Needed: a hollow shaft that carries a robot's wrist-roll drive from a gear at the elbow to a reducer at the far end of the forearm. Positions are in mm forward of the rear face of its ball bearing.

- Ball bearing 40 x 62 x 12, from 0 to 12; it alone locates the shaft.
- Driving wheel: 40 bore, hub from -18 to 0, key 4 x 4 x 14 centred at -8.5.
- Reducer's input gear: 40 bore, from 526 to 553, key 4 x 4 x 20 centred at 538.
- Lip seals on 40 mm, at 16 to 24 and 502 to 510.
- A 25 mm shaft turns inside. Its needle bearing, 32 x 12, sits from -24 to -12, with a 4 mm seal in front.
- Another wheel turns just behind -25.
- 23 N m peak, 2,530 rpm, in grease.

Torque hardly loads this shaft: 23 N m on a 40 x 30 tube is 2.7 MPa. The neighbours set its form instead. The 30 mm bore leaves 2.5 mm all round the inner shaft, and 40 mm outside suits bearing, gears and seals in one diameter.

I start from 42CrMo4 tube, turn both ends, mill the keyways, induction harden the two seal lands and grind the outside, so bearing seats and seal lands come from one operation. It is 576.5 mm long and stops 0.5 mm short of the front gear's inner step.

The hardening is for the seal lips: at 2,530 rpm they rub at 5.3 m/s, which calls for 55 HRC, and tempered 42CrMo4 has only about 30. Both lands are hardened to 55 HRC, from 15 to 25 and from 501 to 511. The case is 1 mm deep in a 5 mm wall, and the grinding that follows takes out the distortion.

Two circlip grooves, 30 mm apart, hold the wheel's 18 mm hub and the 12 mm bearing as one stack. The rear bore opens to 31.98 mm to grip the needle bearing.

The keyways are only 2.5 mm deep. Over the needle seat that still leaves 1.5 mm of wall. The key's side carries 23 N m / 20 mm = 1,150 N on 14 x 1.5 mm, or 55 MPa.

CAD program (CadQuery, mm):

```python
"""J4 shaft. z runs forward along its axis; the rear face of the ball bearing, from which the brief measures, is at z = 217."""

import cadquery as cq

CLIP_ROOT, CLIP_THICKNESS = 37.5, 1.75  # DIN 471: groove, thickness
KEY, KEY_DEPTH = 4, 2.5  # DIN 6885 B, square ended; the hollow shafts take this small size for their thin walls
HUB_KEY = 14
ROLL_KEY = 20


def keyway(d, z, length):
    return (
        cq.Workplane("YZ", origin=(d / 2, 0, z))
        .slot2D(length + KEY, KEY, 90)
        .extrude(-KEY_DEPTH)
    )


def groove(d, z, way):
    """A circlip's groove, toward rising z; the piece it holds ends at z and the clip lies beyond."""
    z0, z1 = sorted((z, z + way * (CLIP_THICKNESS + 0.1)))
    return [(d / 2, z0), (CLIP_ROOT / 2, z0), (CLIP_ROOT / 2, z1), (d / 2, z1)]


J4_KEYS = (208.5, 755)
J4_CLIPS = (199, 229)
NEEDLE_X, NEEDLE_SEAL_X, NEEDLE_SEAT_R = 193, 205, 15.99  # N6 for the drawn cup

# The seal lands, z = 232 to 242 and 718 to 728, are induction hardened to 55 HRC, 1 deep, before the outside is ground
profile = [
    (NEEDLE_SEAT_R, NEEDLE_X + 0.5),
    (NEEDLE_SEAT_R + 0.5, NEEDLE_X),
    (20 - 0.6, NEEDLE_X),
    (20, NEEDLE_X + 0.6),
    *groove(40, J4_CLIPS[0], -1),
    *groove(40, J4_CLIPS[1], 1),
    (20, 769.5 - 1.5),
    (20 - 1.5, 769.5),
    (15, 769.5),
    (15, NEEDLE_SEAL_X + 4),
    (NEEDLE_SEAT_R, NEEDLE_SEAL_X + 4),
]

result = (
    cq.Workplane("XZ")
    .polyline(profile)
    .close()
    .revolve(360, (0, 0), (0, 1))
    .cut(keyway(40, J4_KEYS[0], HUB_KEY))
    .cut(keyway(40, J4_KEYS[1], ROLL_KEY))
)
```
